Design the body of a suction valve that screws up into the PTFE block of a reagent pump and is replaced as a unit.

Depths are from the port's flat floor, which has a 2.5 mm passage at its centre.
- Port: 11 mm bore, 9.5 mm deep, with a 12 x 1 thread over the outer 8 mm.
- Seal: O-ring 7.5 x 1.5, against the floor.
- Valve seat: ceramic ring 6 mm across, 3 mm high, bore 3 mm. A 4.76 mm ball on it stands 3.16 mm above its face.
- Ball stop: ring 6.2 mm across, 2.5 mm long, flush with the port's floor. A bar across its lower end stops the ball and leaves the way past it open. The ball should lift about 1 mm.
- A tube of 4 mm bore is pushed on below, over 8 mm, with up to 40 N, and must hold and seal.
- Service tool: 13 mm socket.
- Acids, bleach and ethanol; steam at 121 °C.
- Yearly need: 20,000.

Everything goes in from the nose: seat, ball, then stop. ETFE resists the reagents and, unlike PTFE, can be injection moulded, so one shot gives thread, hexagon and barb.

The seat lies with its base 9.7 mm deep in a 5.9 mm bore, a press fit of 0.1 mm. That leaves the ball 1.04 mm of lift. The bore widens to 6.1 mm at the nose, so the seat passes freely before the stop is pressed in.

The nose, 7.5 mm across, lands on the port's floor. A shoulder 1.25 mm behind it squeezes the 1.5 mm O-ring by a sixth once the nose has landed. Tighten no further: the nose's rim is only 0.5 mm wide, and a hard pull on the socket sinks it into the PTFE. The hexagon starts at 10.5 mm, 1 mm clear of the block.

Below it, a 4.02 mm stem steadies the tube and a 4.4 mm barb stretches it by a tenth. Two mould splits stop short of O-ring seat and barb, so no seam can leak there.

CAD program (build123d, mm):

```python
"""Inlet body, drawn upside down: z is the depth below the port's floor. The seat lies deep; the ball's room widens from it to the spacer's press fit."""

from build123d import *

GRIP = 0.1  # interference of the press fits
UP = (Align.CENTER, Align.CENTER, Align.MIN)
PORT_THREAD = (12, 1)
NUT_THREAD = (10, 1)
SMALL_O_RING = (7.5, 1.5)
PORT_D = 11
SEAT_D = 6
SEAT_H = 3
GLAND_H = 1.25
NOSE_L = 3.5
HEX_FROM = 10.5
HEX_TO = 14.5
HEX_AF = 13
VALVE_ROOM_D, VALVE_BORE, SPIGOT_L, INLET_DEPTH = 5.2, 2.2, 8, 9.7
SPACER_D = 6.2
SPACER_H = 2.5
SPRING_D = 3.6
TUBE_BORE = 4
TUBE_BARB, TUBE_BARB_L, TUBE_STEM = 4.4, 2.8, 4.02


def half_section(*points, rounds=None):
    """Half the section of a round piece, from (radius, height); rounds gives a radius for the corners of that number."""
    with BuildSketch(Plane.XZ) as section:
        Polygon(*points, align=None)
        for corner, radius in (rounds or {}).items():
            fillet(section.vertices().sort_by_distance(points[corner])[0], radius)
    return section.sketch


def hexagon(across, height, start=0, taper=0, blunt=False):
    with BuildPart() as prism:
        with BuildSketch(Plane.XY.offset(start)):
            RegularPolygon(across / 2, 6, major_radius=False)
            if blunt:
                Circle(0.54 * across, mode=Mode.INTERSECT)
        extrude(amount=height, taper=taper)
    return prism.part


def barbed(root, length):
    """The outline of a spigot for the tube: a stem that only steadies it, and the barb that grips and seals."""
    stem, end = TUBE_STEM / 2, root + length
    return (stem, root), (stem, end - TUBE_BARB_L - 0.2), (TUBE_BARB / 2, end - TUBE_BARB_L), (TUBE_BORE / 2 - 0.1, end)


def valve_body(nut_thread_l, seat_depth, room_l, pocket_l=0):
    """A cartridge with its seat pressed in. It screws in until its nose lands in the port, and the O-ring round the nose seals."""
    r, nose, pilot, shoulder = PORT_THREAD[0] / 2, SMALL_O_RING[0] / 2, PORT_D / 2 - 0.2, HEX_TO + nut_thread_l
    with BuildPart() as body:
        revolve(half_section((0, 0), (nose - 0.1, 0), (nose, GLAND_H), (pilot, GLAND_H), (pilot, NOSE_L - 0.5), (r, NOSE_L), (r, HEX_FROM),
                             *barbed(HEX_FROM, shoulder - HEX_FROM + SPIGOT_L), (0, shoulder + SPIGOT_L)), Axis.Z)
        add(hexagon(HEX_AF, HEX_TO - HEX_FROM, start=HEX_FROM, blunt=True))
        if nut_thread_l:
            with Locations((0, 0, HEX_TO)):
                Cylinder(NUT_THREAD[0] / 2, nut_thread_l, align=UP)
        Cylinder((SEAT_D - GRIP) / 2, seat_depth, align=UP, mode=Mode.SUBTRACT)
        Cone(VALVE_ROOM_D / 2 + 0.2, VALVE_ROOM_D / 2, room_l - pocket_l, align=UP, mode=Mode.SUBTRACT)
        if pocket_l:
            Cylinder(SPRING_D / 2 + 0.2, room_l, align=UP, mode=Mode.SUBTRACT)
        Cone(VALVE_BORE / 2 + 0.3, VALVE_BORE / 2, shoulder + SPIGOT_L, align=UP, mode=Mode.SUBTRACT)
    return body.part


seat, spacer, grip_from = (SEAT_D - GRIP) / 2, (SPACER_D - GRIP) / 2, INLET_DEPTH - SEAT_H + 0.5
with BuildPart() as body:
    add(valve_body(0, INLET_DEPTH, HEX_TO - 2.5))
    revolve(half_section((0, 0), (spacer + 0.1, 0), (spacer, 0.5), (spacer, SPACER_H), (seat, grip_from), (0, grip_from)), Axis.Z, mode=Mode.SUBTRACT)

result = body.part
```
